- The plate at the end of a take-out robot's wrist, to which the customer bolts grippers.
- Datum: the wrist's roll axis.
- Gripper side: M8 threads at (±53, ±53) and (±35, ±35), M6 at (±53, ±30) and (±30, ±53). Customers' screws reach up to 17 mm deep in M8 and 15 mm in M6.
- Wrist side: a reducer's output face, 72 mm across, with a 30 mm spigot 3 mm high. Six M6 threads, 14 mm deep, on a 55 mm circle, the first at 30°.
- Grippers lie flat on the plate, so nothing may stand above its face.
- Load: 40 kg, centred up to 150 mm ahead of the face and 100 mm off the axis; it acts as 860 N in a quick stop and about 1,800 N when a brake stops the arm.
- Every gram here is lifted each cycle.
- 100 a year, in oil mist at up to 45 °C.

Two screw patterns have to meet in one light piece, so I mill it from 6061-T6 and powder coat it. The bore, the screw holes, the threads and the faces that are clamped are masked first: a coat of about 0.08 mm would narrow the bore by 0.16 mm and keep it off the spigot, and paint under a clamped face lets the screws work loose.

Thread depth sets the thickness. A 17 mm M8 thread needs its tap drill to run about 23 mm deep, and 25 mm keeps the hole blind. In aluminium, 17 mm is twice the screw's diameter. The load asks less: 1,800 N × 150 mm over the 106 mm between the outer M8 rows is 2,550 N, or about 1,270 N a screw.

The plate is 135 mm square, which leaves 14.5 mm from the outer M8 centres to the edge. Each side has a shallow 9 mm scallop. It takes off a little mass and still leaves 11.5 mm of metal beside the M6 threads.

A 30 mm bore centres the plate on the spigot. The six M6 heads sink 7 mm, below the gripper's face. M6 × 30 screws then hold 12 mm in the reducer's 14 mm threads.

The part in CadQuery (millimetres):

```python
"""Tool plate."""

import cadquery as cq


def pm(half, middle=0):
    return [middle - half, middle + half]


def pairs(xs, ys):
    return [(x, y) for x in xs for y in ys]


PITCH = {6: 1, 8: 1.25}
CLEARANCE = {6: 6.6}
COUNTERBORE = {6: (11, 7)}
TOOL_PILOT = 30
TOOL_W, TOOL_T, TOOL_NOTCH = 135, 25, (9, 40)
TOOL_M8, TOOL_M6 = pairs(pm(53), pm(53)) + pairs(pm(35), pm(35)), pairs(pm(53), pm(30)) + pairs(pm(30), pm(53))


def tap_blind(points, m, depth):
    """A blind thread, with the tap drill three pitches deeper."""
    core, floor = (m - PITCH[m]) / 2, -depth - 3 * PITCH[m]
    tool = (
        cq.Workplane("XZ")
        .polyline([(0, 0), (m / 2, 0), (m / 2, -depth), (core, -depth), (core, floor), (0, floor - 0.6 * core)])
        .close()
        .revolve(360, (0, 0, 0), (0, 1, 0))
        .val()
    )
    return (
        cq.Workplane("XY", origin=(0, 0, TOOL_T))
        .pushPoints(points)
        .eachpoint(lambda loc: tool.moved(loc), useLocalCoordinates=True)
    )


def make_tool_plate():
    depth, r = TOOL_NOTCH
    notches = cq.Workplane("XY").polarArray(TOOL_W / 2 + r - depth, 0, 360, 4).circle(r).extrude(TOOL_T)
    return (
        cq.Workplane("XY")
        .box(TOOL_W, TOOL_W, TOOL_T, centered=(True, True, False))
        .edges("|Z")
        .fillet(10)
        .cut(notches)
        # A bored seat with its lead-in.
        .faces(">Z")
        .workplane(origin=(0, 0, TOOL_T))
        .hole(TOOL_PILOT)
        .faces("<Z")
        .edges(cq.selectors.RadiusNthSelector(1))
        .chamfer(0.5)
        .faces(">Z")
        .workplane(origin=(0, 0, TOOL_T))
        .polarArray(55 / 2, 30, 360, 6)
        .cboreHole(CLEARANCE[6], *COUNTERBORE[6])
        .cut(tap_blind(TOOL_M8, 8, 17))
        .cut(tap_blind(TOOL_M6, 6, 15))
    )


result = make_tool_plate()
```
